- Turned by finger and thumb, it holds a suction handpiece's pinch valve open for hands-free use.
- Datum: the handle's rear face, z = 0; forward is negative.
- A silicone hose, 5 diameter, runs along the knob's axis and is threaded through.
- Handle, in two halves closed round the knob: rear wall 2.5 thick and a wall from z = -33.5 to -32, both with 9.3 holes.
- Lever tail: a flat across z = -40 to -36, resting 4.5 from the axis, square to the plane where the handle's halves meet. It must be free at one end of the turn and lifted 4.7 at the other, 180° on. It pushes back with up to 17 N.
- Sprung ball, 3 diameter, 5 N, at z = -24, pressing on the shank at right angles to that plane: must hold both ends.
- Fixed rib in one half of the handle, at z = -8.7 to -6.5, ending 1.5 short of that same plane, in which the axis lies: limits the turn.
- Twist in misuse: 1 N m.
- Steam at 121 °C. 3,000 a year.

Everything sits on one 9 mm shank with the hose inside, so walls are thin and the plastic must be stiff: PPS-GF40, injection moulded, split along the shank.

The cam is a circle 13.7 mm across, set 2.35 mm off centre. On one side it is flush with the shank, so the lever is free; on the other it stands 4.7 mm proud. Two V notches, half a turn apart, take the ball 0.7 mm deep.

A lug 3 mm thick meets the rib at both ends of the turn. At 1 N m it takes 152 N at 6.6 mm radius, which bends its root at 152 × 2.05/6.75 = 46 MPa. It sits next to the grip, so this twist never reaches the notches, where the wall is under 1 mm.

A 13 mm collar inside the rear wall keeps the knob in. The bore is 5.5 mm at its narrowest and flares at the rear. The grip is 20 mm across, fluted, with a pointer.

The model, in build123d:

```python
"""Mode knob."""

from math import pi, sin
from build123d import *

DRAFT = 1                                                   # degrees, on moulded walls
CUT, UP = Mode.SUBTRACT, (Align.CENTER, Align.CENTER, Align.MIN)
HANDLE = [(70, -8.5, 8.5, 8.4), (93, -9.5, 9.2, 9), (118, -10.4, 10, 9.7), (138, -11, 12, 10.4), (152, -11.5, 14.8, 11.1),
          (166, -12.5, 16.2, 11.8), (178, -14.6, 16.2, 12), (189, -16.2, 15.4, 12), (198, -14.8, 13.4, 11.5), (204, -10.8, 10.6, 10.4)]  # x, bottom, top, half width
REAR = HANDLE[-1][0]
KNOB_D, KNOB_L, SHANK_D, CAM_X, CAM_T, CAM_THROW = 20, 16, 9, 165, 4, 2.35
LUG_X = 195.3
LUG_T = 3
LUG_L = 4.5
DETENT_X, BALL_D, NOTCH = 180, 3, 0.7                       # the ball drops so far into the knob's shank at each end of its turn
BALL_Z = SHANK_D / 2 + BALL_D / 2 - NOTCH


def turned(*points, mode=Mode.ADD):
    """Revolves the outline (radius, height) about Z; a third number rounds that corner."""
    with BuildSketch(Plane.XZ) as outline:
        Polygon(*[p[:2] for p in points], align=None)
        for p in points:
            if len(p) > 2:
                fillet(outline.vertices().sort_by_distance((p[0], p[1], 0))[0], p[2])
    return revolve(outline.sketch, Axis.Z, mode=mode)


with BuildPart() as knob:                               # z = 0 at the handle's rear face; the cam's lobe points along +x
    r, shank, cam_z, flanks = KNOB_D / 2, SHANK_D / 2, CAM_X - REAR, BALL_D / sin(pi / 4)
    turned((0, cam_z), (shank, cam_z), (shank, -4.6), (6.5, -4.6), (6.5, -2.8), (shank, -2.8), (shank, 0.3), (r, 0.3), (r - 0.9, KNOB_L, 2.2), (r - 3.3, KNOB_L),
           (r - 3.55, 2.8), (shank + 0.3, 2.8), (shank, KNOB_L), (0, KNOB_L))
    with PolarLocations(r + 0.5, 12, 15):
        with Locations(Pos(0, 0, 3) * Rot(0, -3.3, 0)):
            Cone(1.2, 1.4, KNOB_L, align=UP, mode=CUT)
    with BuildSketch(Plane.XY.offset(0.3)):             # pointer
        with Locations((0, 0.6 - r)):
            SlotOverall(4, 2.4, rotation=90)
    extrude(amount=KNOB_L + 1.2, taper=DRAFT)
    with BuildSketch(Plane.XY.offset(cam_z)):           # the cam lifts the lever's tail
        with Locations((CAM_THROW, 0)):
            Circle(shank + CAM_THROW)
    extrude(amount=CAM_T)
    with BuildSketch(Plane.XY.offset(DETENT_X - REAR)):  # two notches of 90 degrees for the ball
        with PolarLocations(BALL_Z, 2, 90):
            Trapezoid(flanks, BALL_D / 2 + 0.1, 45, rotation=90, align=(Align.CENTER, Align.MIN))
    extrude(amount=BALL_D / 2 + 0.5, both=True, mode=CUT)
    with Locations((0, 0, LUG_X - REAR - 0.3)):
        Box(8.3, LUG_T, LUG_L, align=(Align.MIN, Align.CENTER, Align.MIN))
    turned((0, cam_z), (3, cam_z), (2.75, -15), (3.05, KNOB_L - 1), (3.6, KNOB_L), (0, KNOB_L), mode=CUT)

result = knob.part
```
